A robot's column narrows halfway up, and this member carries the narrower part's posts between the wider ones below. It spans 265 mm between the faces of two 20 × 20 mm posts, each with a hole for an M5 screw on the member's centre line. Two more posts, also 20 × 20 mm with an M5 thread in their lower ends, stand on it with their centres 50 and 194 mm from the front end. With the robot's arms stretched out and loaded, the front one presses down with about 180 N and the rear one lifts with about 60 N. Two are needed a year, for indoor use, and the frame should come apart with hex keys.

For two pieces a year I saw the rail from stock 20 mm slotted profile in 6063, the same width as the posts, so all faces lie flush. It is 265 mm long.

Its core is tapped M5 at both ends, 16 mm deep. A screw through each post pulls the sawn end square against the post's face, with no bracket in the way.

Two upright 5.5 mm holes, at 50 and 194 mm, let screws pass from below into the upper posts. The profile's slots are 6 mm wide, so these holes go through the slot openings and cut only the core. The lips, which do most of the work in bending, stay whole.

The front end carries about 130 N, which makes 130 × 0.05 = 6.5 N m under the front post. With a section modulus of about 0.7 cm³ that is 9 MPa. The profile is far from its limit, and its size follows from the joints.

CAD program (build123d, mm):

```python
"""Bay side rail, drawn standing on its front end: z runs to the rear end, and x points up in the robot."""

from collections import namedtuple
from build123d import *

CLEAR = {2.5: 2.9, 3: 3.4, 4: 4.5, 5: 5.5}
WINDOW_R = 12
Profile = namedtuple("Profile", "size slot lip cavity core bore")
P20 = Profile(20, 6, 1.8, 11, 7.8, 4.2)
CORE_THREAD = 16
BAY_FRONT_X, BAY_REAR_X, UPPER_X = -132, 153, 72
X, Y, Z = Vector(1, 0, 0), Vector(0, 1, 0), Vector(0, 0, 1)
SIDES = (-1, 1)


def frame(origin, z=Z, x=None):
    """The place at origin whose z and x axes point as given."""
    z = Vector(z)
    return Plane(origin, x_dir=x or (Y if abs(z.X) > 0.9 else X - z * z.X), z_dir=z).location


def mirrored(half):
    """A whole outline from its half on the +x side."""
    return half + [(-x, y) for x, y in half[::-1] if x]


def rod(d, z0, z1, at=((0, 0),), on=Location(), mode=Mode.ADD):
    with Locations(*[on * Pos(x, y, (z0 + z1) / 2) for x, y in at]):
        Cylinder(d / 2, abs(z1 - z0), mode=mode)


def bore(d, z0, z1, at=((0, 0),), on=Location()):
    rod(d, z0, z1, at, on, Mode.SUBTRACT)


def outline(points, radius=0):
    wire = Wire.make_polygon([(*p, 0) for p in points])
    face = Face(wire.fillet_2d(radius, wire.vertices()) if radius else wire)
    return face if face.normal_at().Z > 0 else -face


def ring(d, at):
    return Wire.make_circle(d / 2, Plane((*at, 0)))


def wall(points, t, drilled=(), on=Location(), radius=0, windows=()):
    """An outline extruded from z = 0 to t, here the profile over the rail's length; drilled: (diameter, centres) for each size of hole; windows: (xs, ys) of each."""
    inner = [ring(d, p) for d, at in drilled for p in at] + [outline(square(*w), WINDOW_R).outer_wire() for w in windows]
    return on * Solid.extrude(Face(outline(points, radius).outer_wire(), inner), (0, 0, t))


def square(xs, ys):
    return [(xs[0], ys[0]), (xs[1], ys[0]), (xs[1], ys[1]), (xs[0], ys[1])]


def profile_outline(s):
    h, web = s.size / 2, s.size * 0.053
    half = [(h - 1, h), (s.slot / 2, h), (s.slot / 2, h - s.lip), (s.cavity / 2, h - s.lip), (s.cavity / 2, s.cavity / 2 + web), (s.core / 2 - web, s.core / 2)]
    side = mirrored(half)
    return [(x * c - y * n, x * n + y * c) for c, n in ((1, 0), (0, 1), (-1, 0), (0, -1)) for x, y in side]


BAY_SIDE_RAIL = BAY_REAR_X - BAY_FRONT_X - P20.size
s = P20
length = BAY_SIDE_RAIL
threads = [0, BAY_SIDE_RAIL]
across_x = [s * UPPER_X - BAY_FRONT_X - P20.size / 2 for s in SIDES]
across_y = ()

with BuildPart() as p:
    add(wall(profile_outline(s), length, [(s.bore, [(0, 0)])]))
    for end in threads:
        bore(5, end, abs(end - CORE_THREAD))
    for axis, spots in ((X, across_x), (Y, across_y)):
        for z in spots:
            bore(CLEAR[5], -s.size, s.size, on=frame((0, 0, z), axis))

result = p.part
```
